Behind and beside the central deck of a robot's lower box, the frame is open on top. One cover should close it and tie the rails together.

Datum: robot middle, heights from the floor.
- It lies on rails at height 142: side rails centred on y ±262 from x −105 to 300, and an end rail centred on x 326.5. All are 20 mm wide with a slot for M4 nuts along the top.
- A caster beam between x 168 and 276 rises through this level and rocks; keep 3 mm from it.
- The central deck reaches y ±251 and x 165.
- Skin inside: x 336.5, y ±272, corner radius 34.
- Lasers scan from height 163 up, so cover and screw heads stay below 152.
- A hand may press with 100 N on any free edge.
- 60 a year, indoors.

The beam fills the space between the side rails, so the cover becomes a U: a 57 mm strip across the rear and two 19.5 mm arms along the side rails. Made in one piece, it ties both side rails to the end rail.

It is 6 mm 5052, laser-cut, brushed to break the edges and powder-coated. Its top lies at 148 mm and the M4 button heads end near 150, clear of the scan.

The rear strip's inner edge is at x 279, which gives the beam its 3 mm. This edge overhangs the end rail by 37.5 mm. A hand's 100 N there spreads at 45° to about 75 mm along the rail and bends that width to about 8 MPa.

Twelve holes follow the side rails and six the end rail, all 4.5 mm for M4 screws into slot nuts. The arms begin at y 252, 1 mm from the deck, and the outer edge stays half a millimetre inside the skin.

The part in CadQuery (millimetres):

```python
"""Rear cover. Its two arms lie on the side rails, beside the caster beam and the central deck. z = 0 is its underside, 142 above the floor."""

import cadquery as cq

SIDES = (-1, 1)  # near and far, or front and rear
CLEAR = {3: 3.4, 4: 4.5, 5: 5.5, 6: 6.6}
LENGTH, WIDTH = 681, 548
SKIN = 2
CORNER_R = 36
PANEL_R = 3
EDGE_BREAK = 0.3  # on the cut edges of the skin and the plates
SEAM = 1
FACE_X, FACE_Y = LENGTH / 2 - 2 * SKIN, WIDTH / 2 - SKIN
PROFILE = 20
SIDE_Y, END_X = FACE_Y - PROFILE / 2, FACE_X - PROFILE / 2
CORNER_POST_X = 290
DOOR_POST_XS = (-95, 105)
LOWER_RAIL_L, LOWER_RAIL_X = CORNER_POST_X - DOOR_POST_XS[0] + PROFILE, (CORNER_POST_X + DOOR_POST_XS[0]) / 2
PLATE_GAP = 0.5
BRIDGE_Y = 251
COVER_T, COVER_SCREW_XS, COVER_SCREW_YS = 6, (-65, 5, 75, 140, 210, 280), (90, 140, 190)
CASTER_X = 222
BEAM_W = 108
BEAM_GAP = 3

COVER_SIDE_SCREWS = [(x, s * SIDE_Y) for x in COVER_SCREW_XS for s in SIDES]
COVER_END_SCREWS = [(END_X, s * y) for y in COVER_SCREW_YS for s in SIDES]
PLATE_X, PLATE_Y, PLATE_R = FACE_X - PLATE_GAP, FACE_Y - PLATE_GAP, CORNER_R - SKIN - PLATE_GAP

tip, arm, beam = LOWER_RAIL_X - LOWER_RAIL_L / 2, BRIDGE_Y + SEAM, CASTER_X + BEAM_W / 2 + BEAM_GAP
side = [(PLATE_X, PLATE_Y), (tip, PLATE_Y), (tip, arm), (beam, arm)]
cover = (
    cq.Workplane("XY")
    .polyline(side + [(x, -y) for x, y in side[::-1]])
    .close()
    .extrude(COVER_T)
    .edges("|Z and (not >X)")
    .fillet(PANEL_R)
    .edges("|Z and >X")
    .fillet(PLATE_R)
    .faces("|Z")
    .edges()
    .chamfer(EDGE_BREAK)
    .faces(">Z")
    .workplane(origin=(0, 0, 0))
    .pushPoints(COVER_SIDE_SCREWS + COVER_END_SCREWS)
    .hole(CLEAR[4])
)

result = cover
```
